A rubber tyre, 176 mm across and 60 mm wide, has to be carried on the cast motor drum of a mower's rear wheel. Measured outward from the drum's inner face, its flange is 55 mm in radius and ends at 6 mm; the drum then tapers from 47.3 mm radius to 46.6 mm at its end, at 66 mm. Four keys on it stand 2.4 mm high and narrow from 4.2 to 3 mm. A cover screwed on the drum's end has a flat seat out to 51 mm radius. The tyre lies from 10 to 70 mm, is pushed on from outside, and must not creep round. The wheel takes 141 N of shock and 9 N m of peak torque in mud and water. Make 60,000 a year, two for each mower.

Most of the space between drum and tyre can be air. The rim is two rings joined by a 2.5 mm web at the outer end and eight ribs, each 2.4 mm thick at the web and 1.35 mm at its inboard edge. The hollow opens inboard, so one core forms it. Glass-filled PA6 gives the thin rings stiffness.

The bore follows the drum's taper with 0.3 mm of radial play, so the rim slides on freely. Four keyways, with 0.2 mm at each side and over the key's top, take the torque: 9 / 0.0485 / 4 = 46 N each. They touch after 0.2 to 0.28 mm, before the bore does, so the keys carry the wheel's load too: 141 N on the flat top of one key, about 2.6 x 60 mm, is 0.9 MPa, which is little for PA6. Drum flange and cover trap the rim endwise, so it needs no screws of its own.

Outside, the seat falls from 73 mm radius by 0.8°, which eases both moulding and fitting the tyre. A flange of 78 mm radius stops the tyre inboard. Eight raised keys, 9 mm wide at the flange and about 3 mm high, keep it from creeping.

The part in build123d (millimetres):

```python
"""Rear rim."""

import math
from build123d import *

DRUM_R = 47.3
DRUM_L = 66
FLANGE_T = 6
DRUM_KEY = (2.4, 4.2, 3)  # height, and width at the flange and at the end
ROLLERS = 8
RIM_R, TYRE_Z, LUGS = 73, (10, 70), 8
Z = Vector(0, 0, 1)


def tan(degrees):
    return math.tan(math.radians(degrees))


def rect(w, h, r=0, x=0, y=0):
    return [(x + i * w / 2, y + j * h / 2, r) for i, j in ((1, -1), (1, 1), (-1, 1), (-1, -1))]


def shrunk(points, insets):
    """The corners of an anticlockwise outline after each side has moved inward."""
    out = []
    for k, p in enumerate(points):
        a, b = (p - points[k - 1]), (points[(k + 1) % len(points)] - p)
        m, n = Vector(-a.Y, a.X).normalized(), Vector(-b.Y, b.X).normalized()
        det = m.X * n.Y - m.Y * n.X
        out.append(p + Vector(insets[k - 1] * n.Y - insets[k] * m.Y, insets[k] * m.X - insets[k - 1] * n.X) / det)
    return out


def outline(corners, z=0, inset=0):
    """An anticlockwise outline through corners (x, y, radius), moved inward by inset."""
    points = shrunk([Vector(c[0], c[1], z) for c in corners], [inset] * len(corners))
    arcs = []
    for k, (p, c) in enumerate(zip(points, corners)):
        a, b = (points[k - 1] - p).normalized(), (points[(k + 1) % len(points)] - p).normalized()
        r = max(c[2] - math.copysign(1, b.cross(a).Z) * inset, 0.3) if len(c) > 2 and c[2] else 0
        half = math.radians(a.get_angle(b)) / 2
        arcs.append((p + a * (r / math.tan(half)), p + (a + b).normalized() * (r / math.sin(half) - r), p + b * (r / math.tan(half)), r))
    edges = []
    for k, (start, middle, end, r) in enumerate(arcs):
        if r:
            edges.append(Edge.make_three_point_arc(start, middle, end))
        edges.append(Edge.make_line(end, arcs[(k + 1) % len(arcs)][0]))
    return Wire(edges)


def stack(corners, levels, on=Plane.XY):
    """A solid through the outline at each (height, inset)."""
    return Solid.make_loft([on * outline(corners, z, inset) for z, inset in levels], ruled=True)


def slab(corners, z0, z1, draft=1, inset=0, on=Plane.XY):
    """The outline at z0, drawn to z1 with draft."""
    return stack(corners, [(z0, inset), (z1, inset + abs(z1 - z0) * tan(draft))], on)


def rib(a, b, z0, z1, t, draft=0.6, on=Plane.XY):
    """A rib from a to b, t thick at z0."""
    a, b = Vector(*a), Vector(*b)
    n = Z.cross(b - a).normalized() * (t / 2)
    return slab([(p.X, p.Y) for p in (a - n, b - n, b + n, a + n)], z0, z1, draft, on=on)


def turned(profile, angle=360):
    """A profile of (radius, z) revolved about z."""
    return Solid.revolve(Face(Wire.make_polygon([(r, 0, z) for r, z in profile])), angle, Axis.Z)


def join(*solids):
    add(list(solids))


def cut(*solids):
    add(list(solids), mode=Mode.SUBTRACT)


def around(solid, count, start=0):
    return [solid.rotate(Axis.Z, start + 360 * k / count) for k in range(count)]


DRUM_TAPER = 0.7


def drum_at(z):
    """The cast drum's radius, and the width of its keys."""
    share = (z - FLANGE_T) / (DRUM_L - FLANGE_T)
    return round(DRUM_R - DRUM_TAPER * share, 2), round(DRUM_KEY[1] + (DRUM_KEY[2] - DRUM_KEY[1]) * share, 2)


def drum_keys(play, z0, z1):
    section = lambda z: outline(rect(5, drum_at(z)[1] + 2 * play, 0.5, drum_at(z)[0] + DRUM_KEY[0] + play - 2.5), z)
    return around(Solid.make_loft([section(z0), section(z1)], ruled=True), 4, 180 / ROLLERS / 2)


def rim_r(z):
    return RIM_R - (z - TYRE_Z[0]) * tan(0.8)


def tyre_keys(grow):
    return around(Solid.make_loft([outline(rect(6, 9 + grow, 1, RIM_R + grow / 2), TYRE_Z[0] - 1), outline(rect(6, 7.6 + grow, 1, RIM_R - 0.9 + grow / 2), DRUM_L)], ruled=True), LUGS)


web = DRUM_L - 2.5
with BuildPart() as rim:
    join(turned([(DRUM_R + 0.3, FLANGE_T), (RIM_R + 5, FLANGE_T), (RIM_R + 4.9, TYRE_Z[0]), (RIM_R, TYRE_Z[0]), (rim_r(DRUM_L), DRUM_L), (DRUM_R - 0.4, DRUM_L)]), *tyre_keys(0))
    room = turned([(50.6, FLANGE_T - 1), (RIM_R - 2, FLANGE_T - 1), (rim_r(web) - 2.2, web), (51.2, web)])
    cut(room.cut(*around(rib((48, 0), (RIM_R, 0), web + 1, FLANGE_T + 4, 2.4, 0.55), LUGS, 180 / LUGS), *around(slab(rect(6, 9, 1, 49.6), web + 1, FLANGE_T, 0.55), 4, 180 / ROLLERS / 2)))
    cut(*drum_keys(0.2, FLANGE_T - 1, DRUM_L + 0.1))

result = rim.part
```
